- Cross shaft of a picking robot's elbow. Datum: the middle of the arm's fork, on the elbow axis.
- Fork: cheeks from 14.5 to 21 mm either side, bored 22 mm, with three evenly spaced M4 holes on a 31 mm circle in the front face.
- Two ball bearings, 15 x 28 x 7, side by side across the middle, carry a crank.
- Behind them a loose spacer, 15 mm bore, runs from 7 to 28 mm; a bush in the rear cheek supports it. Spacer and inner rings must be pressed together with about 5 kN, without drawing the fork shut.
- A rod's ball, 12 mm wide, is centred 60 mm out at each end. An 8 x 25 shoulder screw with an 11 mm long M6 tip holds it, over a 1.6 mm washer.
- In a jam each rod pushes with up to 530 N across the axis.
- It must come out forward for a bearing change. 240 a year.

Everything from the bearings rearward has to pass through their 15 mm bores, so the shaft steps down toward the rear: an 18 mm shoulder, a 14.98 mm journal, an M14 x 1 thread and a 12.5 mm tail. A nut on the thread presses spacer and rings against the shoulder, so the clamping force never reaches the fork. A 40 mm flange with three screws holds the shaft to the front cheek.

The thread is the weak section. 530 N × 33.5 mm over about 200 mm³ is 89 MPa, and the nut's 5 kN over about 108 mm² adds 46 MPa. A notch factor of 3 makes these 135 MPa about 400 MPa. Tempered 42CrMo4, which yields at 650 MPa or more in this size, carries that. Thread, journal, pilot and flange face are turned in one set-up; nickel plating keeps off rust, with fits and threads masked.

Each end has an 8 mm reamed seat 12.5 mm deep. The screw's shoulder enters 11.4 mm, so it stops short of the floor and the head clamps the ball. A 1.5 mm fillet eases the root of the front stub.

The part in FreeCAD (millimetres):

```python
"""Elbow shaft. Origin between the crank's bearings; the flange sits on the front cheek. Tempered bar: the nut's pull and a jam at peak torque load it with about 400 MPa, at the thread."""

import math
import FreeCAD as App
import Part
from FreeCAD import Vector

PAIR_Y = 60  # paired rods before and behind the arm
PITCH = {3: 0.5, 4: 0.7, 5: 0.8, 6: 1, 8: 1.25, 12: 1.75}
CLEARANCE = {3: 3.4, 4: 4.5, 5: 5.5, 6: 6.6, 8: 9, 12: 13.5}
LEAD = 0.5  # lead-in chamfer
LOCATE = 0.02  # comes off a spigot that sets the linkage's geometry
PIVOT_D = 8
PIVOT_SEAT, PIVOT_THREAD = 12.5, 24.5  # depths of the H7 seat and of the M6 behind it
PIVOT_LEAD = 0.3
REAM = 0.2  # left in a hole for the reamer
FORK = 42
FORK_GAP = 29
FORK_BORE = 22
FLANGE_D, FLANGE_T, FLANGE_PCD = 40, 4, 31
FLANGE_ANGLES = (60, 180, 300)  # from x
STUB_D, STUB_ROOT = 14, 1.5
ABUTMENT_D = 18
SHAFT_NUT = (14, 21, 7)  # M14 x 1: thread, across, high
SHAFT_TAIL_D = 12.5
JOURNAL_END, THREAD_END = -24, -37  # behind the middle of the fork
CRANK_BEARING = (15, 28, 7)  # 6902-2RS C3
BALL_W = 12
DOWN, UP = Vector(0, 0, -1), Vector(0, 0, 1)


def polar(radius, angles):
    return [(radius * math.cos(math.radians(a)), radius * math.sin(math.radians(a))) for a in angles]


def half_section(*corners):
    """The section of a turned piece, from its (radius, height) corners."""
    points = [Vector(r, 0, z) for r, z in corners]
    return Part.Face(Part.makePolygon(points + points[:1]))


def bore(part, diameter, depth, at, way=DOWN):
    """A flat-bottomed hole into the part from a point on its face."""
    return part.cut(Part.makeCylinder(diameter / 2, depth, at, way))


def seat(part, diameter, depth, at, way=DOWN, lead_in=LEAD):
    """A bore with a lead-in."""
    part = bore(part, diameter, depth, at, way)
    return part.cut(Part.makeCone(diameter / 2 + lead_in, diameter / 2, lead_in, at, way))


def tapped(part, size, depth, at, way=DOWN):
    """A blind thread, with three pitches of core hole under it."""
    part = bore(part, size, depth, at, way)
    return bore(part, round(size - PITCH[size], 1), depth + 3 * PITCH[size], at, way)


def pivot_seat(part, at, way=DOWN):
    """For a shoulder screw, whose shoulder ends short of the floor, so that its head clamps the ball."""
    part = seat(part, PIVOT_D, PIVOT_SEAT, at, way, PIVOT_LEAD)
    part = bore(part, PIVOT_D - REAM, PIVOT_SEAT + 0.5, at, way)
    return tapped(part, 6, PIVOT_THREAD, at, way)


FLANGE_BOLTS = polar(FLANGE_PCD / 2, FLANGE_ANGLES)
JOURNAL_D = CRANK_BEARING[0] - LOCATE  # inner rings and spacer slide on, greased; at 15 N m, with medium thread lock, the nut clamps them with about 5 kN
STUB_END = PAIR_Y - BALL_W / 2
FLANGE_FACE = FORK / 2 + FLANGE_T
PILOT_END = FORK_GAP / 2 + LEAD  # just inside the front cheek

stub, journal, pilot, rim, width = STUB_D / 2, JOURNAL_D / 2, (FORK_BORE - LOCATE) / 2, FLANGE_D / 2, CRANK_BEARING[2]
tail, screw, abutment = SHAFT_TAIL_D / 2, SHAFT_NUT[0] / 2, ABUTMENT_D / 2
section = half_section((0, -STUB_END), (tail - LEAD, -STUB_END), (tail, LEAD - STUB_END), (tail, THREAD_END - (screw - tail)), (screw, THREAD_END),
                       (screw, JOURNAL_END - LEAD), (journal, JOURNAL_END), (journal, width), (abutment, width), (abutment, PILOT_END),
                       (pilot - LEAD, PILOT_END), (pilot, PILOT_END + LEAD), (pilot, FORK / 2), (rim, FORK / 2), (rim, FLANGE_FACE - LEAD), (rim - LEAD, FLANGE_FACE),
                       (stub, FLANGE_FACE), (stub, STUB_END - LEAD), (stub - LEAD, STUB_END), (0, STUB_END))
shaft = section.revolve(Vector(0, 0, 0), Vector(0, 0, 1), 360)
root = [e for e in shaft.Edges if isinstance(e.Curve, Part.Circle)
        and abs(e.Curve.Center.z - FLANGE_FACE) < 1e-4 and abs(e.Curve.Radius - stub) < 1e-4]
shaft = shaft.makeFillet(STUB_ROOT, root)
for x, y in FLANGE_BOLTS:
    shaft = bore(shaft, CLEARANCE[4], FLANGE_T, Vector(x, y, FLANGE_FACE))
shaft = pivot_seat(shaft, Vector(0, 0, STUB_END))
shaft = pivot_seat(shaft, Vector(0, 0, -STUB_END), UP)

result = shaft.removeSplitter()
Part.show(result)
```
